- Transmits the pull of a balancer's springs to its lower pivot.
- Datum: the shoulder in the spring seat on which the rod's upper end rests. The seat's socket is 59.8 mm across and 20 deep.
- The lower end is 690 mm from the datum. A threaded insert goes in there, 49.6 mm across and 40 long, for an M30 stud. Its collar, 59.7 mm across and 5 thick, bears on the rod's end.
- A bronze guide, 59.9 mm in bore, and a wiper for a 60 mm rod surround it from about 640 mm on. Up to 240 mm of rod slides out past them.
- Pull: 16 kN, cycling. Both end joints are permanent.
- Dust, splashes and grit on the exposed length.
- 300 a year.

The load alone would allow a thin solid bar, but the lower end has to hold an insert with an M30 thread. A tube gives the room for it, and is stiffer against bending for its weight.

It is precision tube in S355, 59.7 mm outside with a 50 mm bore. The section of 836 mm² carries 16 kN at 19 MPa. Seat and insert are welded on, which this steel allows.

The exposed length decides the surface. Rust or scratches would soon cut the wiper and let grit into the guide, so the outside is ground and hard-chromed. It leaves 0.2 mm of play in the bronze. Chrome must not get into the welds: it makes them crack, and its fumes are poisonous. So the first 30 mm and the last 6 mm stay bare, and the lower band is painted once the guide is on.

The ends are sawn square to 690 mm. Left so, the lower end would have no room for its weld: the insert's collar is as wide as the tube, and the guide has to slip on over the joint with 0.1 mm to spare all round. So the outer edge of that end has a chamfer of 3 mm at 45°; the weld fills it and is dressed flush. That ring of weld, 3 mm deep, has about 534 mm² and carries 16 kN at 30 MPa. There are no threads or cross holes in the tube to start a crack.

The model, in CadQuery:

```python
"""Pull rod. z = 0 is its upper end, on the datum, and z runs down. PULL_TOP and PULL_END count from the balancer's upper pivot."""

import cadquery as cq

PULL_D, PULL_BORE, PULL_TOP, PULL_END = 59.7, 50, 130, 820
WELD_GROOVE = 3  # chamfer at the lower end, which the insert's weld fills

length = PULL_END - PULL_TOP

result = (
    cq.Workplane("XY")
    .circle(PULL_D / 2)
    .extrude(length)
    .faces(">Z")
    .chamfer(WELD_GROOVE)
    .faces(">Z")
    .workplane()
    .hole(PULL_BORE)
)
```
